Four glass elements at the rear of a zoom lens slide together to focus. Design the piece that holds and guides them.

- Datum: the lens axis, z forward, piece at its wide-angle position. From there it moves 6.5 mm forward and 0.4 mm back.
- Elements: 13, 12, 11 and 10 mm across; front vertices at z = −2.2, −4.55, −8.7 and −9.95. They may tilt by 0.1°.
- Two fixed rods, 1.98 mm thick, at radius 18.1, 300° and 120°. A plate at z = 6 to 7.5 has a 4.6 mm hole round the 300° rod.
- Stops: behind at z = −8.8, round both rods; in front at z = −0.5, round the 120° rod.
- Behind: a filter with its face at z = −12.8.
- Motor screw at radius 16.2, 270°; its nut has a neck 3.3 mm across flats, 1.45 mm long, between 4.2 mm ends. Thrust 0.8 N; a spring on the 300° rod pushes back with up to 0.45 N.
- Home sensor: a slotted light barrier at radius 10.6, 28°, standing 3 mm high on z = −13. Its slot runs radially, 1.6 mm wide and 2 mm deep.
- Inside a tube of radius 20.7; 30,000 a year.

The glass lies low and the free length of rod lies in front, so the guide sleeve rises forward from the web: 16 mm, from z = −8.4 to 7.6, through the plate's hole. Reamed to 2 mm, it has 0.02 mm of play, or 0.07° of tilt. A fork on the 120° rod stops rotation without binding.

The sleeve's arm is 3.8 mm deep, from z = −8.4 to −4.6, and the spring has to leave the 300° rod. There it pushes on the sleeve while the nut holds the prongs, 8.1 mm to the side of the arm: 0.45 N × 8.1 mm = 3.6 N·mm. That would twist an arm of the web's depth, 3.4 × 1.4 mm in section and some 8 mm long, by about 0.8°, and twists the deep one by about 0.08°, still too much on top of the sleeve's 0.07°. So the spring's designer is asked to move it to the motor's screw, with the same force. At 4.6 mm inside and 5 mm outside, it passes the nut's 4.2 mm end and presses on the prongs; from there to the plate it has 13 mm at the wide-angle position and 6.5 mm at the front stop. Then little more than the glass's weight bends the arm, by less than 0.02°, which with the sleeve's play stays under 0.1°.

The web is 1.4 mm thick and works as the stop at both ends: 0.4 mm from the rear one, 6.5 mm from the front one.

All four elements enter the stepped bore from the front, largest last. Behind the smallest, a 0.6 mm lip holds it and still clears the filter at the rear stop; each of the others rests on its own step, and all four are bonded in.

Two sprung prongs snap over the nut's neck, so the motor can be fitted first, the spring slipped over its nut and the piece pushed onto it. A fin dips into the light barrier at the rear end. Black polycarbonate keeps the piece light and dark; only the sleeve is reamed.

The part in CadQuery (millimetres):

```python
"""Focus carrier. The fourth group"""

import math
import cadquery as cq

DRAFT = 1  # mouldings
DRAFT_FINE = 0.7  # moulded ribs, bosses and bores
BOND = 0.04
ROOT = 0.5  # inside corners of castings and mouldings
BACK_PLATE_Z = (-14.5, -13)
FOCUS_RODS = (18.1, (300, 120))
ROD_D = 2
FORK_PLAY = 0.02
ROD_POST = 4.05
FOCUS_MOTOR = (16.2, 270)
LENS_NUT_D = 4.2
NUT_FLATS = 3.3
NUT_PLAY = 0.1
NUT_PRONG = (1.2, 4.6)
FOCUS_Z = (-8.4, 7.6)
FOCUS_RANGE = (-0.4, 6.5)
FOCUS_HOME = (10.6, 28)
HOME_SIZE = (2.6, 3.6, 3)
FLAG = 1
CELL_LIP = 0.6
FRONT_VERTEX = 39.5
ELEMENTS = [
    (43, 0, 1.3, (50, 34.1), (20.6, 19.5), 1.986, 16.5),
    (32, 0.15, 6.8, (17.05, 56.3), (15, 14.2), 1.755, 51.2),
    (21, 0.7, 0.6, (118, 7.57), (9.7, 6.7), 1.882, 37.2),  # zoom group
    (14, 1, 0.6, (11.2, 12.2), (6, 5.45), 1.768, 49.2),
    (13, 3.7, 0.6, (-11.8, 27.3), (5.3, 5.55), 1.851, 40.1),
    (12, 0.15, 1.65, (37.2, -24.5), (5.55, 5.55), 1.986, 16.5),
    (10, 14.25, 1.45, (13.35, -21.4), (3.8, 3.8), 1.618, 63.4),  # behind the iris
    (9, 0.15, 0.6, (111, 21.85), (3.8, 3.85), 2.002, 19.3),
    (13, 8, 2.2, (8.77, 24.1), (5.95, 5.8), 1.697, 55.5),  # focus group
    (12, 0.15, 4, (6.12, -29.9), (5.35, 4.95), 1.497, 81.6),
    (11, 0.15, 0.6, (-45.4, 21.35), (4.5, 4.1), 2.001, 25.5),
    (10, 0.65, 0.6, (35, 11.5), (4, 3.5), 1.882, 37.2),
]
FOCUS_GROUP = (9, 10, 11, 12)
ASPHERES = {
    2: ((-6.734e-6, -5.58e-8, -1.22e-10, -2.46e-13), (7.764e-6, -1.5e-7, 5.32e-10, -4.08e-13)),
    3: ((9.619e-5, -1.85e-6, 2.99e-8, -4.21e-11), (-3.471e-4, 1.09e-5, -9.27e-7, 1.22e-8)),
    4: ((3.512e-4, 2.43e-6, 5.84e-7, -2.33e-8), (5.315e-4, 5.08e-6, 9.26e-7, -1.35e-8)),
    5: ((-1.858e-4, 9.28e-6, -4.2e-7, 7.1e-9), (-1.201e-4, 7.17e-6, -3.36e-7, 2.23e-9)),
    8: ((-2.044e-3, 6.58e-5, -1.69e-6, 2.3e-8), (-2.122e-3, 7.8e-5, -2.44e-6, 4.35e-8)),
    10: ((5.767e-5, -1.1e-5, 7.47e-7, -2.66e-8), (-9.547e-4, 4.09e-5, -1.83e-7, -6.01e-9)),
    12: ((-7.689e-3, 6.93e-4, -2.05e-5, 2.23e-7), (-5.233e-3, 8.43e-4, -3.71e-5, 1.47e-6)),
}
UP = (0, 0, 1)


def slope(degrees):
    return math.tan(math.radians(degrees))


def polar(radius, degrees):
    return radius * math.cos(math.radians(degrees)), radius * math.sin(math.radians(degrees))


def turned(*points):
    """Revolves (radius, z) points about the z axis."""
    return cq.Workplane("XZ").polyline(points).close().revolve(360, (0, 0, 0), (0, 1, 0))


def rib(angle, start, end, width, root, tip, draft):
    """A straight radial rib from one radius to another; its sizes hold at the tip."""
    more = abs(tip - root) * slope(draft)
    return (
        cq.Workplane("XY", origin=((start + end) / 2, 0, root))
        .rect(end - start + 2 * more, width + 2 * more)
        .workplane(offset=tip - root)
        .rect(end - start, width)
        .loft(ruled=True)
        .rotate((0, 0, 0), UP, angle)
    )


def face_z(number, face, r):
    """z of an element's front (0) or rear (1) face at a radius; outside its clear radius a face is a flat land."""
    _, _, thickness, radii, clear, _, _ = ELEMENTS[number - 1]
    vertex = FRONT_VERTEX - sum(air + glass for _, air, glass, *_ in ELEMENTS[:number]) + thickness * (1 - face)
    r, curve, terms = min(r, clear[face]), 1 / radii[face], ASPHERES.get(number, ((), ()))[face]
    return vertex - curve * r ** 2 / (1 + math.sqrt(1 - (curve * r) ** 2)) - sum(term * r ** (4 + 2 * k) for k, term in enumerate(terms))


def seat(number):
    """Radius of an element's seat, and the rear and front of its edge."""
    r = ELEMENTS[number - 1][0] / 2
    return r + BOND / 2, face_z(number, 1, r), face_z(number, 0, r)


def lens_cell(numbers, mouth):
    """The stepped bore of a group, from the lip behind its last element to its mouth. Each element has a lead-in and a shoulder of its own."""
    first, last = numbers[0], numbers[-1]
    lip, floor = max(ELEMENTS[last - 1][4][1] + 0.1, seat(last)[0] - 0.7), seat(last)[1]
    points = [(lip, floor - CELL_LIP), (lip + 0.02, floor)]
    for number in numbers[::-1]:
        (r, rear, _), top = seat(number), seat(number - 1)[1] if number > first else mouth
        points += [(r, rear), (r + (top - rear) * slope(0.5), top - 0.15), (r + 0.15, top)]
    return points


FOCUS_WEB = (FOCUS_Z[0], FOCUS_Z[0] + 1.4)
ARM_FRONT = -4.6  # of the sleeve's arm, which is deeper than the web so that the glass doesn't tilt

(ninth, _, top), last = seat(9), seat(12)[0]
bore = lens_cell(FOCUS_GROUP, top)
cell = ninth + 0.2
(radius, (first, second)), (screw, bearing) = FOCUS_RODS, FOCUS_MOTOR
(prong, length), gap = NUT_PRONG, NUT_FLATS + NUT_PLAY
web_bottom, web_top = FOCUS_WEB

carrier = turned(
    *bore,
    (ninth + 1, top),
    (ninth + 1.05, web_top),
    (ninth + 1.02, web_bottom),
    (last + 1.7, web_bottom - 1),
    (last + 1.1, bore[0][1]),
)

# A fin that is 1.8 deep in its light barrier at the end of the travel
home_radius, home_angle = FOCUS_HOME
flag_tip = BACK_PLATE_Z[1] + HOME_SIZE[2] - 1.8 - FOCUS_RANGE[0]
carrier = carrier.union(rib(home_angle, last + 0.9, home_radius + 0.9, FLAG, web_top, flag_tip, DRAFT_FINE))

carrier = carrier.union(rib(first, cell, radius, 3.4, web_top, ARM_FRONT, DRAFT))  # deepens the sleeve's arm

# A long reamed sleeve on the first rod, a fork on the second, and two springy prongs that the lead nut's neck snaps between
for reach, angle, width in (
    (radius, first, 3.4),
    (radius + 1.2, second, 4.4),
    (screw + LENS_NUT_D / 2, bearing, gap + 2 * prong),
):
    carrier = carrier.union(rib(angle, cell, reach, width, web_top, web_bottom, DRAFT))

for end in FOCUS_Z:
    height = abs(end - web_top)
    post = cq.Solid.makeCone(
        ROD_POST / 2 + height * slope(0.5),
        ROD_POST / 2,
        height,
        cq.Vector(*polar(radius, first), web_top),
        cq.Vector(0, 0, math.copysign(1, end - web_top)),
    )
    carrier = carrier.union(cq.Workplane(obj=post))

fork = (
    cq.Workplane("XY", origin=(radius - 1.3, 0, web_bottom))
    .box(4.3, ROD_D + FORK_PLAY, web_top - web_bottom, centered=(False, True, False))
    .rotate((0, 0, 0), UP, second)
)
carrier = carrier.cut(fork)

slot_depth = web_top - web_bottom + 1
neck_slot = (
    cq.Workplane("XY", origin=(screw, 0, web_bottom))
    .rect(2 * length, gap)
    .extrude(slot_depth)
    .edges("|Z")
    .fillet(ROOT)
    .rotate((0, 0, 0), UP, bearing)
)
side_slots = (
    cq.Workplane("XY", origin=(screw, 0, web_bottom))
    .rarray(1, gap + 2 * prong + 1, 1, 2)
    .slot2D(2 * length, 1)
    .extrude(slot_depth)
    .rotate((0, 0, 0), UP, bearing)
)
carrier = carrier.cut(neck_slot).cut(side_slots)

rod_hole = (
    cq.Workplane("XY", origin=(*polar(radius, first), FOCUS_Z[1]))
    .circle(ROD_D / 2)
    .extrude(-(FOCUS_Z[1] - FOCUS_Z[0] + 0.5))
)
carrier = carrier.cut(rod_hole)

carrier = carrier.cut(turned((0, bore[0][1]), *bore, (0, top)))

result = carrier
```
